A laser scanner looks out through a level slot round the nose of a robot's white steel shell. The slot needs a back wall that hides the inside and keeps dust and hands out.

Datum: middle of the base, front negative y.
- Scanner axis at x = 0, y = -206. Its head is 45 mm across, and its field of 270°, centred forward, must stay free.
- Slot floor and roof are 50 mm apart.
- The shell's sides have their inner faces at x = ±178.8. The slot is cut into them as far back as y = -22.
- Batteries and cables lie behind, so the wall should take as little room as it can.
- The wall also ties roof to floor. It shows from outside and is wiped down.

Needed: 300 a year.

The blind quarter of the scanner lies behind it, between two lines at 45°. The wall can fill just that quarter, so its two wings follow those lines, 3.7 mm behind them, and meet the sides where the slot ends.

Carried on to a point, the wings would meet at y = -201, inside the scanner's head. I cut the point off with a flat 66 mm wide at y = -168, which leaves 15 mm behind the head. That makes two bends of 45° instead of one of 90°.

The piece is a plain strip of 1.21 mm DC01, 50 mm high, lasered and bent. It has no flanges: its edges are welded to floor and roof, its ends meet the sides, and the seams are ground flush and powder coated with the shell. Welded along both edges, the thin strip props the roof off the floor.

The part in CadQuery (millimetres):

```python
"""Slot wall; x and y are the robot's, z = 0 is the slot's floor."""

import math

import cadquery as cq

T_SHELL = 1.21
WIDTH = 360
HALF_W = WIDTH / 2
IN_W = HALF_W - T_SHELL
SLOT_FLOOR_Z = 206
SLOT_ROOF_Z = 256
SLOT_BACK_Y = -22
SLOT_APEX_Y = -168
SLOT_APEX_X = IN_W - (SLOT_BACK_Y - SLOT_APEX_Y)  # the walls run back at 45 degrees: a field of 270 degrees

END = T_SHELL * math.sin(math.radians(45))  # the sheet's ends are square to the walls
MITRE = T_SHELL * math.tan(math.radians(22.5))

wall = (
    cq.Workplane("XY")
    .polyline([
        (-IN_W, SLOT_BACK_Y),
        (-SLOT_APEX_X, SLOT_APEX_Y),
        (SLOT_APEX_X, SLOT_APEX_Y),
        (IN_W, SLOT_BACK_Y),
        (IN_W - END, SLOT_BACK_Y + END),
        (SLOT_APEX_X - MITRE, SLOT_APEX_Y + T_SHELL),
        (-SLOT_APEX_X + MITRE, SLOT_APEX_Y + T_SHELL),
        (-IN_W + END, SLOT_BACK_Y + END),
    ])
    .close()
    .extrude(SLOT_ROOF_Z - SLOT_FLOOR_Z)
)

# inside of the bends
wall = (
    wall.edges("|Z")
    .filter(lambda e: abs(e.Center().y - (SLOT_APEX_Y + T_SHELL)) < 0.01)
    .fillet(T_SHELL)
)

# outside of the bends
wall = (
    wall.edges("|Z")
    .filter(lambda e: abs(e.Center().y - SLOT_APEX_Y) < 0.01)
    .fillet(2 * T_SHELL)
)

result = wall
```
